Inside a robot joint, a hollow shaft links motor, gear and brake. Positions are in mm from the gear's output face, toward the motor.

- Lip seals: 22 mm shaft at −4 to 0; 24 mm shaft at 26.5 to 30.5.
- Gear's wave generator: bore 23 H7, at 1 to 15; it must transmit torque without a key.
- Ball bearings, 25 mm bore: 32 to 39 and 63.3 to 70.3.
- Motor rotor: 30 mm bore, 42 to 61, bonded.
- Brake washers, 25 mm bore with flats 23.66 mm apart, lie between 74.2 and 77.8; springs above them press on a 25×1.2 circlip at 79.
- Encoder hub: 24 mm bore, from 82.1, adjustable by 0.5 either way.
- A 17 mm cable tube runs through the middle at another speed.

It turns at 3,030 rpm, with up to 5.4 Nm and 120 N of thrust. Nothing pressed on may scrape a seal's track. 12,000 are needed yearly.

Two seals run on this shaft, so its surface has to be hard and smooth. It is turned from 42CrMo4 tube, hardened, and ground on every seat and track.

The diameters rise in steps from the gear end: 22, 23.05, 24 and 25.01 mm. The wave generator passes the 22 mm track freely, and the front bearing passes the 24 mm one. The interference in the wave generator's bore, 0.05 mm at most, carries the torque.

The seal at 26.5 has to pass over the gear end and the step at 15, where the 24 mm track begins. A sharp edge there, 0.475 mm high, could cut its lip and let grease through to motor and brake, so the edge has a polished radius of 0.2 mm. This leaves the wave generator 0.275 mm of shoulder, which bears the 120 N of thrust at 6 MPa.

From the other end, the rotor slides up to a 32.4 mm collar, and the rear bearing passes the 23.99 mm hub seat before it reaches its own.

A 19 mm bore leaves 1 mm all round the cable tube. The thinnest section between motor and gear is 23.05 mm outside, where 5.4 Nm gives about 4 MPa of shear.

Two flats, 23.6 mm apart, drive the brake washers, and a groove takes the circlip. The flats run out to the shaft's end, so the washers slide on from there.

The part in build123d (millimetres):

```python
"""Large motor shaft. z runs from the gear toward the motor, with the gear's output face at z = -66."""

import math
from types import SimpleNamespace as Sizes
from build123d import *

LEAD_IN, EDGE = 0.5, 0.3
CLOSE = 0.01
SLIP = 0.04
BOND = 0.1
PRESS = 0.04
SEAM_GAP = 1
TWELVE = [22.5 * k for k in range(16) if k % 4]
EIGHT = [22.5 + 45 * k for k in range(8)]
LARGE_SEAM = Sizes(outside=115, band=118, seat=112, bore=105, depth=11, wall=6.5, screw=4, length=10, angles=TWELVE)
SMALL_SEAM = Sizes(outside=75, band=76.6, seat=72, bore=66, depth=7, wall=5, screw=3, length=8, angles=EIGHT)
BEARINGS = {"6801": Sizes(bore=12, inner_ring=14.9, d=21, width=5), "6803": Sizes(bore=17, inner_ring=19.9, d=26, width=5), "6805": Sizes(bore=25, inner_ring=28.8, d=37, width=7)}
LARGE = Sizes(
    name="Large", seam=LARGE_SEAM, barrel=116, blend=6, end=-64.5, rim=36, inside=108.4, web=6.3, floor=5, can=96,
    gear_d=110, gear_face=-66, gear_length=34, brim=3.3, outer_ring=22.5, spline_d=85, spline_width=10, pitch_d=62.6,  # size 25
    gear_screw=4, gear_screw_length=30, gear_circle=102, gear_angles=[30 * k for k in range(12)],
    flange_screw_length=12, flange_circle=77, flange_angles=[11.25 + 22.5 * k for k in range(16)], flange_floor=6,
    brim_ring=(88, 1.5), spline_ring=(66, 1.5), seal_d=32, end_seal_d=28, seal_width=4,
    shaft=25, shaft_bore=19, shaft_shoulder=28, cam_seat=23, shaft_tip=22, bearing="6805", hub=44,
    cam_press=0.05,  # the shaft's interference in the wave generator's H7 bore, which carries the torque of motor and brake
    tube=17, tube_bore=15, tube_bearing="6803",
    stator_d=90, stator_bore=62, stack=18, end_turns=(3, 5), winding_d=84, winding_bore=64, rotor_bore=30,
    rotor_overhang=(1, 0),  # beyond the stack, toward the gear and toward the rear plate's hub
    disc=(39.6, 25.5, 0.5), discs=2, disc_free=1.25, disc_fitted=0.7, disc_newtons=100,
    retainer=Sizes(side=20.5, corner=13.5, circle=47),
    washer_d=40, circlip=1.2, circlip_groove=23.9, pin_r=31, brake_angle=90, lead_angle=200, lead_slot=11,
    reader="iC-MU150", pole=1.5, encoder_ring=(19, 35), plate_d=105, notch_d=18,
    heat_wall=(4.5, 40), heat_r=42.5, heat_angle=270,  # under the row of six transistors
    post_r=49, posts={45: 25, 135: 15, 225: 15, 315: 25},  # cap screws: angle and length of the standoff under each
    # Sockets on the board: 48 V at the tube and at the port, bus and stop line likewise, motor, brake, fused 48 V for the wrist
    sockets={"J1": (38.5, 15, 0), "J2": (37.5, -14, 0), "J3": (25, 13, 0), "J4": (31, 0, 90), "J5": (-3.3, -23, 0), "J6": (-12, 35, 90), "J7": (23, 21, 0)},
    # Cap sections above the rim: far x and z, near x and z, half width
    cap=[(-56.4, 28, 57.6, 66.3, 56.8), (-54.9, 42, 56.9, 67.8, 55.8), (-52.5, 50, 55.1, 68.6, 53.7), (-48.4, 55.3, 52, 69.2, 50), (-42.3, 57.5, 47, 69.7, 44.5)],
)
SMALL = Sizes(
    name="Small", seam=SMALL_SEAM, barrel=76, blend=5, end=-48, rim=26, inside=69.4, web=5, floor=3.5, can=56,
    gear_d=70, gear_face=-50, gear_length=23.5, brim=2.4, outer_ring=15, spline_d=50, spline_width=6, pitch_d=35.6,  # size 14
    gear_screw=3, gear_screw_length=20, gear_circle=64, gear_angles=[45 * k for k in range(8)],
    flange_screw_length=8, flange_circle=44, flange_angles=[45 * k for k in range(8)], flange_floor=3,
    brim_ring=(53, 1.5), spline_ring=(37, 1), seal_d=22, end_seal_d=21, seal_width=3,
    shaft=17, shaft_bore=13, shaft_shoulder=19, cam_seat=15.5, shaft_tip=15, bearing="6803", hub=31,
    cam_press=0.04,
    tube=12, tube_bore=10, tube_bearing="6801",
    stator_d=50, stator_bore=30, stack=10, end_turns=(4, 4), winding_d=46, winding_bore=33, rotor_bore=20,
    rotor_overhang=(0.5, 0.5),
    disc=(27.7, 17.3, 0.35), discs=1, disc_free=0.9, disc_fitted=0.5, disc_newtons=50,
    retainer=Sizes(side=15, corner=8.5, circle=35),
    washer_d=28, circlip=1, circlip_groove=16.2, pin_r=25, brake_angle=120, lead_angle=215, lead_slot=8,
    reader="iC-MU", pole=1.28, encoder_ring=(15, 30), plate_d=67.4, notch_d=14,
    heat_wall=(3.5, 25), heat_r=27, heat_angle=256,
    post_r=30, posts={60: 15, 180: 10, 300: 15},
    sockets={"J1": (24.8, 11.5, 90), "J2": (23, -8.5, 0), "J3": (19, 10.5, 90), "J4": (19.5, 0.5, 90), "J5": (-18, -11.5, 125), "J6": (-21.5, 15, 55)},
    cap=[(-37.5, 24, 37.6, 48.3, 37.5), (-36.7, 37, 37.1, 51, 36.9), (-34.9, 43.5, 35.6, 52.8, 35.4), (-32.2, 47.5, 33.2, 54.3, 33), (-29, 49.2, 30.2, 55.2, 29.4)],
)
PLATE, PLATE_SPIGOT, PLATE_LIP, BEARING_SPRING = 3, 2, 1.5, 1
RETAINER = 1.2
RETAINER_NIP = 0.15
RING_LAP = 1.5
BOARD_STANDOFF = 25
BOARD = 1.6
STAR_FOOT = 3.5
STAR = 2
FRICTION_WASHER = 0.8
SHAFT_FLAT = 0.7
HUB_FOOT = 10.6
HUB_BOSS = 5.7
HUB_SETTING = 0.5
OUTPUT_HUB = 4.2
RING = 1.5
RING_RIM = 1
READER = (5, 5, 0.9)
READ_GAP = 0.4
for size in (LARGE, SMALL):
    size.bearing_d, size.bearing_width, size.inner_ring = BEARINGS[size.bearing].d, BEARINGS[size.bearing].width, BEARINGS[size.bearing].inner_ring
    size.gear_seat = size.gear_face + size.gear_length
    size.can_floor = size.gear_seat + size.floor
    size.front_bearing = size.can_floor - size.bearing_width
    size.spring_seat = size.front_bearing - BEARING_SPRING
    size.seal_seat = size.spring_seat - LEAD_IN - size.seal_width
    size.hub_end = size.seal_seat - PLATE_LIP
    size.stator_seat = size.can_floor + 1 + size.end_turns[0]
    size.stack_top = size.stator_seat + size.stack
    size.rotor_foot, size.rotor_top = size.stator_seat - size.rotor_overhang[0], size.stack_top + size.rotor_overhang[1]
    size.can_top = size.stack_top + size.end_turns[1] + 0.5 + PLATE_SPIGOT
    size.deck = size.can_top + PLATE
    size.rear_bearing = size.deck - RETAINER - size.bearing_width
    size.plate_foot, size.recess_floor, size.bearing_opening = size.rear_bearing - PLATE_LIP, size.deck - RETAINER - RETAINER_NIP, size.bearing_d - 2 * RING_LAP
    size.retainer.angles = [size.brake_angle + a for a in (60, 180, 300)]
    size.star_z = size.deck + STAR_FOOT
    size.disc_levels = [size.star_z + STAR + FRICTION_WASHER + k * size.disc[2] for k in range(size.discs)]
    size.circlip_z = size.disc_levels[-1] + size.disc_fitted
    size.bearing_seat = size.bearing_d + SLIP / 2
    size.board_z = size.deck + BOARD_STANDOFF
    size.board_top = size.board_z + BOARD
    size.cam_shoulder = size.gear_face + size.spline_width + 5
    size.shaft_end = size.shaft - 1
    size.collar_z = size.end - SEAM_GAP
    size.flange_end = size.collar_z - size.seam.depth
    size.shaft_top = size.deck + HUB_FOOT + HUB_BOSS
    size.flat_r, size.flat_foot = size.shaft / 2 - SHAFT_FLAT, size.star_z - FRICTION_WASHER - 0.5
    size.motor_ring_z, size.output_ring_z = size.board_z - READER[2] - READ_GAP - RING, size.board_top + READER[2] + READ_GAP + RING  # their backs
    size.hub_r, size.tube_bearing_z = size.encoder_ring[1] / 2 + RING_RIM, size.shaft_top + HUB_SETTING
    size.tube_foot, size.tube_top = size.flange_end - 1.5, size.output_ring_z + OUTPUT_HUB - HUB_SETTING


def corners(section):
    """Expands the corners (r, z, c) of a section: c above 0 is a chamfer, below 0 a radius. Gives (point, arc centre or None)."""
    points, out = [Vector(*p[:2]) for p in section], []
    for k, corner in enumerate(section):
        here, c = points[k], corner[2] if len(corner) > 2 else 0
        back, on = (points[k - 1] - here).normalized(), (points[(k + 1) % len(points)] - here).normalized()
        half = math.radians(back.get_angle(on)) / 2
        leg = c if c >= 0 else -c / math.tan(half)
        centre = here + (back + on).normalized() * (-c / math.sin(half)) if c < 0 else None
        out += [(here + back * leg, None), (here + on * leg, centre)] if c else [(here, None)]
    return out


def outline(section, plane=Plane.XY):
    path = corners(section)
    with BuildSketch(plane) as sketch:
        with BuildLine():
            for (a, _), (b, centre) in zip(path[-1:] + path, path):
                if centre is None:
                    Line(a, b)
                else:
                    ThreePointArc(a, centre + ((a + b) / 2 - centre).normalized() * (a - centre).length, b)
        make_face()
    return sketch.sketch


def turn(section, mode=Mode.ADD, about=Plane.XY):
    """Revolves a section (r, z) about a plane's normal."""
    side = Plane(about.origin, x_dir=-about.x_dir, z_dir=about.y_dir)
    revolve(outline(section, side), Axis(about.origin, about.z_dir), mode=mode)


def ring_section(bore, d, z0, z1, edge=0):
    return [(bore / 2, z0, edge), (d / 2, z0, edge), (d / 2, z1, edge), (bore / 2, z1, edge)]


def shaft_seats(s):
    """The ground diameters, from the gear end: (d, from, to). They rise in steps, so that nothing is pressed over a seal's track."""
    cam, front, hub = s.gear_face + 0.5, s.front_bearing - EDGE, s.deck + HUB_FOOT - HUB_SETTING
    return [(s.shaft_tip, s.gear_face - s.seal_width + 0.5, cam), (s.cam_seat + s.cam_press, cam, s.cam_shoulder), (s.shaft_end, s.cam_shoulder, front),
            (s.shaft + PRESS / 4, front, s.can_floor), (s.rotor_bore - BOND / 2, s.rotor_foot, s.rotor_top),
            (s.shaft + PRESS / 4, s.rear_bearing, hub), (s.shaft_end - CLOSE, hub, s.shaft_top)]


def motor_shaft_section(s, stock=0):
    tip, cam, track, front, rotor, rear, hub = [(d / 2 + stock, a, b) for d, a, b in shaft_seats(s)]
    shoulder, collar, inside = s.shaft_shoulder / 2, s.rotor_bore / 2 + 1.2, s.shaft_bore / 2
    return [(inside, tip[1]), (tip[0], tip[1], EDGE + stock), (tip[0], tip[2] - 0.4), (cam[0], cam[1] + 0.4), (cam[0], cam[2]), (track[0], track[1], -0.2),  # polished, since the motor seal's lip passes over it
            (track[0], track[2] - 0.2), (front[0], front[1] + EDGE), (front[0], front[2]), (shoulder, front[2]),
            (shoulder, rotor[1] - 2), (collar, rotor[1] - 2), (collar, rotor[1]), (rotor[0], rotor[1]), (rotor[0], rotor[2], 0.1 + stock), (shoulder, rotor[2]),
            (shoulder, rear[1]), (rear[0], rear[1]), (rear[0], rear[2], 0.1 + stock), (hub[0], hub[1]), (hub[0], hub[2], EDGE + stock), (inside, hub[2])]


s = LARGE

with BuildPart() as shaft:
    turn(motor_shaft_section(s))
    turn(ring_section(s.circlip_groove, s.shaft + 1, s.circlip_z - 0.1, s.circlip_z + s.circlip), Mode.SUBTRACT)  # DIN 471 groove
    with BuildSketch(Plane.XY.offset(s.flat_foot)):  # two flats drive the friction washers
        with PolarLocations(s.flat_r + 1, 2):
            Rectangle(2, s.shaft)
    extrude(amount=s.shaft_top - s.flat_foot, mode=Mode.SUBTRACT)

result = shaft.part
```
